This is the door over a cart's control box, in its side skirt. Datum: doorway centre, x towards the latch, y up.

- Neighbouring panels end at x ±411; a beam lies at y +120; nothing may hang below y −120.
- Two surface hinges outside: M5 screws at x −393, y −99, −73, 53 and 79.
- Latch with 22 mm thread at (360, −10); remote socket with 16 mm thread at (360, −52).
- Operator's console centred on (−125, −10): its pan, 308 x 116, passes through, and its frame takes eight M4 screws, at x ±162 with y 0 and ±66, and at x 0 with y ±66, from the console's centre.
- Separate stiffening flats stand behind, at y ±94 and x 320.

A foam seal pushes back with about 200 N all round. All screws go in from outside. Splashing water. 30 a year.

The sheet is 818 x 236 mm, which leaves 2 mm to the panels at each side and to the beam above. Since the flats behind carry the seal's push, 3 mm S235 is enough, and a laser cuts outline and openings in one setting.

The console's opening is 310 x 118, 1 mm clear of the pan on every side. Latch and socket get holes of 22.4 and 16.4 mm.

Three millimetres is too little for an M4 or M5 thread that is undone in service, and nobody can hold a nut behind a closed door. The eight console holes and four hinge holes are therefore drilled to 5.4 and 6.4 mm for self-clinching nuts, pressed in from behind. Hands meet this edge daily, so the cut edges are broken by 0.25 mm before powder coating.

The model, in CadQuery:

```python
"""Door."""

import cadquery as cq

EDGE_BREAK = 0.25  # on the cut edges that a hand meets, where a piece is too large to tumble
PANEL_HOLE = 22.4
CLINCH = {4: (5.4, 0.9, 7.9, 2), 5: (6.4, 0.9, 8.7, 2), 6: (8.7, 0.9, 11, 4), 10: (14, 3, 17.4, 6.7)}  # self-clinching nuts: hole, shank, body, height
HEIGHT = 500
BEAM_H = 120
DECK_T = 12
BEAM_TOP = HEIGHT - DECK_T
BEAM_LOW = BEAM_TOP - BEAM_H
PANEL_T = 3
SEAM = 2
SKIRT_LOW, SKIRT_TOP = 130, BEAM_LOW - SEAM  # floor clearance
SKIRT_Z = (SKIRT_LOW + SKIRT_TOP) / 2
SKIRT_H = SKIRT_TOP - SKIRT_LOW
SEAM_X = (410, 1130, 1770, 2140)
POCKET_T = 2
DOOR_Z = 238
HINGE_RISE = 76
HINGE_SCREW = (17, 13)
LATCH_X = 360
PENDANT_AT, PENDANT_D = (LATCH_X, 196), 16
CONSOLE_X = -125
CONSOLE_OPENING = (304, 112)
CONSOLE_SCREW = (162, 66)
CONSOLE_CUTOUT = [size + 2 * POCKET_T + 2 for size in CONSOLE_OPENING]


def columns(x, rise, about=(0, 0)):
    return [(about[0] + a * x, about[1] + k * rise) for a in (-1, 1) for k in (-1, 0, 1)]


def console_screws(about=(0, 0)):
    return columns(*CONSOLE_SCREW, about) + [(about[0], about[1] + s * CONSOLE_SCREW[1]) for s in (-1, 1)]


def hinge_screws(u):
    return [(u, DOOR_Z - SKIRT_Z + a * HINGE_RISE + b * HINGE_SCREW[1]) for a in (-1, 1) for b in (-1, 1)]


console = (CONSOLE_X, DOOR_Z - SKIRT_Z)
cutout = (
    cq.Workplane("XY")
    .box(*CONSOLE_CUTOUT, PANEL_T, centered=(True, True, False))
    .edges("|Z")
    .fillet(1.5)
    .translate((*console, 0))
)
result = (
    cq.Workplane("XY")
    .box(2 * SEAM_X[0] - SEAM, SKIRT_H, PANEL_T, centered=(True, True, False))
    .edges("|Z")
    .fillet(2)
    .cut(cutout)
    .faces("|Z")
    .edges()
    .chamfer(EDGE_BREAK)
    .pushPoints(console_screws(console))
    .circle(CLINCH[4][0] / 2)
    .cutThruAll()
    .pushPoints(hinge_screws(HINGE_SCREW[0] - SEAM_X[0]))
    .circle(CLINCH[5][0] / 2)
    .cutThruAll()
    .pushPoints([(LATCH_X, DOOR_Z - SKIRT_Z)])
    .circle(PANEL_HOLE / 2)
    .cutThruAll()
    .pushPoints([(PENDANT_AT[0], PENDANT_AT[1] - SKIRT_Z)])
    .circle((PENDANT_D + 0.4) / 2)
    .cutThruAll()
)
```
